A ring feeder needs one upright store for flat rubber rings, 24 mm across (24.5 at most) and 3 mm thick. They sink by their own weight alone, so a tilted ring must not jam.

- It stands in a block's socket, 35.0 mm across and 11 mm deep, above a 25 mm bore. The stack's floor is 7 mm below the socket's floor.
- It must hold at least 24 rings below a lid that reaches 10 mm into the top.
- The top may stand at most 120 mm above the socket's floor.
- It must stay put when a hand pushes the top sideways with 100 N, yet come out again for cleaning.

The bore follows from the jamming rule. The largest ring measures √(24.5² + 3²) = 24.7 mm across its diagonal, so at 25 mm a tilted ring always has room. The bore also lines up with the block's.

I make the tube 97.5 mm long. Less the lid's 10 mm and plus the 7 mm below the socket, that leaves 94.5 mm, or 31 rings, so a store can be topped up before it runs empty.

The outside is 35.1 mm, 0.1 mm tight in the socket, which needs no glue or screws and still lets go; whether it stays put under the 100 N push is to be tested. A taper 1.5 mm long at the foot starts it straight. The wall is 5 mm, and 100 N at the top gives under 3 MPa where it leaves the socket.

It is turned, drilled and reamed from acetal bar. The smooth dry bore lets light rings slide, and the rims are chamfered by 0.3 mm.

The part in FreeCAD (millimetres):

```python
"""Magazine tube."""

import FreeCAD as App
import Part
from FreeCAD import Vector

EDGE = 0.5
RIM = 0.3
PRESS = 0.1  # the tube is so much larger than its socket
PRESS_LEAD = 1.5  # length of the taper on the tube's foot
MAG_BLOCK_TOP = 39
MAG_D, MAG_TOP = 35, 125.5
MAG_BORE, MAG_SOCKET = 25, 11
MAG_L = MAG_TOP - MAG_BLOCK_TOP + MAG_SOCKET


def half_section(points):
    """A closed outline to revolve or extrude."""
    corners = [Vector(x, 0, z) for x, z in points]
    return Part.Face(Part.makePolygon(corners + corners[:1]))


def tube_section(socket_d, bore, length):
    """A tube's wall, with a taper at its foot that starts it in the socket."""
    outer, inner = (socket_d + PRESS) / 2, bore / 2
    return half_section([(inner, RIM), (inner + RIM, 0), (outer - EDGE, 0), (outer, PRESS_LEAD), (outer, length - RIM), (outer - RIM, length), (inner + RIM, length), (inner, length - RIM)])


tube = tube_section(MAG_D, MAG_BORE, MAG_L).revolve(Vector(0, 0, 0), Vector(0, 0, 1), 360)

result = tube
Part.show(result)
```
